A robot's drive wheel has an opening in the middle of its aluminium cover, and this part shuts it against water and carries a small magnet for the speed sensor. The datum is the cover's outer face. The opening is 21 mm in diameter and 5 mm deep, with a corner recess for an O-ring of 21 x 1.5 mm at the face, a bevel 2.1 mm wide and deep, and three M3 threads surround it on a circle of 30 mm and open into the wheel. The magnet, 6 mm in diameter and 2.5 thick, must run on the wheel's axis with its inner face 2.5 mm behind the datum, 1 mm from the fixed sensor, which is 18 mm in diameter. Bodywork allows 6 mm in front of the datum. The wheel runs through wet dirt at up to 117 rpm. Two per robot make 240 a year.

Two things must be true to the axis, the magnet and the seal, so I turn the cap from bar. Aluminium 6061 doesn't disturb the magnet's field, and it matches the cover, so the two don't corrode each other.

A spigot of 20.9 mm centres the cap in the 21 mm opening, with 0.05 mm of room on each side. In its end is a pocket of 6.1 mm, 2.5 deep, into which the magnet is glued flush. Round the pocket the spigot is also 2.5 long, which puts the magnet's face where the sensor wants it.

That length alone is too short to centre the cap: the O-ring's recess takes up 2.1 mm of it and a bevel at its end 0.25, so only 0.15 mm would guide. Deburring the opening can use that up, and the magnet may then stray by the 0.2 mm that the screws have in their holes. So the spigot's end has a rim that reaches 1 mm further in, 20.9 mm outside and 19 inside, with the bevel at its end: it guides over 1.15 mm. The rim ends level with the sensor's face and 0.5 mm outside its edge, so it stays clear of the sensor.

A flange of 54 mm lies on the cover and squeezes the O-ring into its recess. It is 3 mm thick, half of the room in front, and its outer edge is bevelled. Three 3.4 mm holes take the M3 screws. These lie outside the O-ring and their threads open into the wheel, so threadlocker has to seal them.

The model, in CadQuery:

```python
"""Wheel cap. z runs outward along the wheel's axis; the cover's outer face, the datum, lies at z = 60."""

import cadquery as cq

CLEAR = {3: 3.4, 4: 4.5, 5: 5.5, 6: 6.6, 8: 9, 10: 11}  # clearance holes

COVER_FACE = 60
CAP_SCREWS = (15, 90, 360, 3)  # radius, start angle, span, count

cap = (
    cq.Workplane("XZ")
    # the rim from 57.5 down to 56.5 centres the cap, below the O-ring's recess and outside the sensor
    .polyline([(0, 60), (3.05, 60), (3.05, 57.5), (9.5, 57.5), (9.5, 56.5), (10.2, 56.5), (10.45, 56.75), (10.45, COVER_FACE), (27, COVER_FACE), (27, 62), (26, 63), (0, 63)])
    .close()
    .revolve(360, (0, 0), (0, 1))
    .copyWorkplane(cq.Workplane("XY", origin=(0, 0, COVER_FACE)))
    .polarArray(*CAP_SCREWS)
    .circle(CLEAR[3] / 2)
    .cutBlind(63 - COVER_FACE)
)

result = cap
```
